Job: the heel spring of a prosthetic foot, which softens each landing. Datum is the shin axis (x = 0, heel toward +x) and the floor (z = 0).

The upper end is clamped against a flat face at z = 77.5 mm by two M8 cap screws at x = 21, y = ±10. They go in from below, and a 6 mm hex key has to reach them once the spring is in place. The lower end rests on a bed in the foot shell, x = 32 to 58, between cheeks 42 mm apart, and must stay at least 12 mm above the floor. Nothing may reach forward of x = −35, where the toe spring moves.

The heel takes 1,470 N upward at about x = 45. A foam block, moulded to suit and bonded to your spring once the screws are tight, carries roughly three quarters of that. The foot gets damp. Yearly need: 1,500.

The spring has to join a high clamp to a low heel, with the load behind the clamp. A leaf bent into a C, open to the rear, does this and leaves room for the foam.

I cut it from 3 mm 420 stainless by laser and push it into a die with a punch, since the bow is too narrow for a press brake; then it is hardened. The leaf is 42 mm wide. Its quarter of the load, 370 N, acts 70 mm behind the bow: 26 N m on 63 mm³ is about 410 MPa. Without the foam it would be 1,630 MPa, so the two must never be used apart.

Both bends have a 23 mm inner radius, and the bow ends at x = −26. The lower leg slopes down 8 degrees to the rear and ends at x = 56 with 12 mm corners. Two 7.5 mm holes in it let the hex key through to the screws.

CAD program (build123d, mm):

```python
"""Heel spring. Its lower leg is trimmed to the heel, and has a hole for the key under each bolt.
It is drawn upside down: z = 0 is the clamped face, 77.5 above the floor, and z runs down from it;
x = 0 is the upper leg's rear end, 46 behind the shin axis, and x runs forward."""

from math import radians, tan
from build123d import *

UP = (0, 0, 1)
M8 = (8, 1.25)
SPRING_Z = 77.5
SPRING_REAR = 46
HEEL_WIDTH = 42
FOOT_BOLT_X = 21
FOOT_BOLT_Y = (-10, 10)
HEEL_LEAF, HEEL_TIP, HEEL_CORNER, HEEL_KEY_HOLE = (3, 46, (90, 23), 4.2, (82, 23), 60.5), 56, 12, 7.5


def block(x, y, z):
    """A box between two values on each axis."""
    return Solid.make_box(*(abs(b - a) for a, b in (x, y, z)), Plane((min(x), min(y), min(z))))


def stud(at, along, d, length, draft=0.0):
    """A round solid from a point; with draft it narrows toward its far end."""
    place = Plane(at, z_dir=along)
    return Solid.make_cone(d / 2, d / 2 - length * tan(radians(draft)), length, place) if draft else Solid.make_cylinder(d / 2, length, place)


def drilled(at, along, d, depth, point=0):
    """A hole, full size to its depth; it ends flat, or in a drill's point of this angle."""
    add(stud(at, along, d, depth), mode=Mode.SUBTRACT)
    if point:
        end = Vector(at) + Vector(along).normalized() * depth
        add(Solid.make_cone(d / 2, 0, d / 2 / tan(radians(point / 2)), Plane(end, z_dir=along)), mode=Mode.SUBTRACT)


def leaf_lengths(leaf):
    """The flat length of each straight and each bend of a leaf spring."""
    return [radians(abs(run[0])) * (run[1] + leaf[0] / 2) if isinstance(run, tuple) else run for run in leaf[1:]]


def leaf_plan(leaf, width):
    """A leaf spring laid flat, with two bolt holes."""
    with BuildSketch() as plan:
        Rectangle(sum(leaf_lengths(leaf)), width, align=(Align.MIN, Align.CENTER))
        with Locations(*[(SPRING_REAR - FOOT_BOLT_X, y) for y in FOOT_BOLT_Y]):
            Circle(M8[0] / 2 + 0.25, mode=Mode.SUBTRACT)
    return plan.sketch


def make_leaf(leaf, width):
    """A bent leaf spring. Its bolted end lies on z = 0 and runs along x."""
    thick, place, start = leaf[0], Location(), 0
    blank = Solid.extrude(leaf_plan(leaf, width).face(), (0, 0, thick))
    across = Face.make_rect(width, thick, Plane.YZ).moved(Pos(0, 0, thick / 2))
    with BuildPart() as spring:
        for run, length in zip(leaf[1:], leaf_lengths(leaf)):
            if isinstance(run, tuple):
                angle, centre = run[0], run[1] + thick
                add(Solid.revolve(across, abs(angle), Axis((0, 0, centre), (0, -angle, 0))).moved(place))
                place *= Pos(0, 0, centre) * Rot(0, -angle, 0) * Pos(0, 0, -centre)
            else:
                add((blank & block((start, start + length), (-width, width), (0, thick))).moved(place * Pos(-start, 0, 0)))
                place *= Pos(length, 0, 0)
            start += length
    return spring.part


with BuildPart() as spring:
    add(make_leaf(HEEL_LEAF, HEEL_WIDTH))
    with BuildSketch() as plan:
        with Locations((SPRING_REAR - HEEL_TIP, 0)):
            RectangleRounded(2 * HEEL_TIP, HEEL_WIDTH, HEEL_CORNER, align=(Align.MIN, Align.CENTER))
    extrude(plan.sketch, amount=SPRING_Z, mode=Mode.INTERSECT)
    for y in FOOT_BOLT_Y:
        drilled((SPRING_REAR - FOOT_BOLT_X, y, SPRING_Z / 2), UP, HEEL_KEY_HOLE, SPRING_Z)

result = spring.part
```
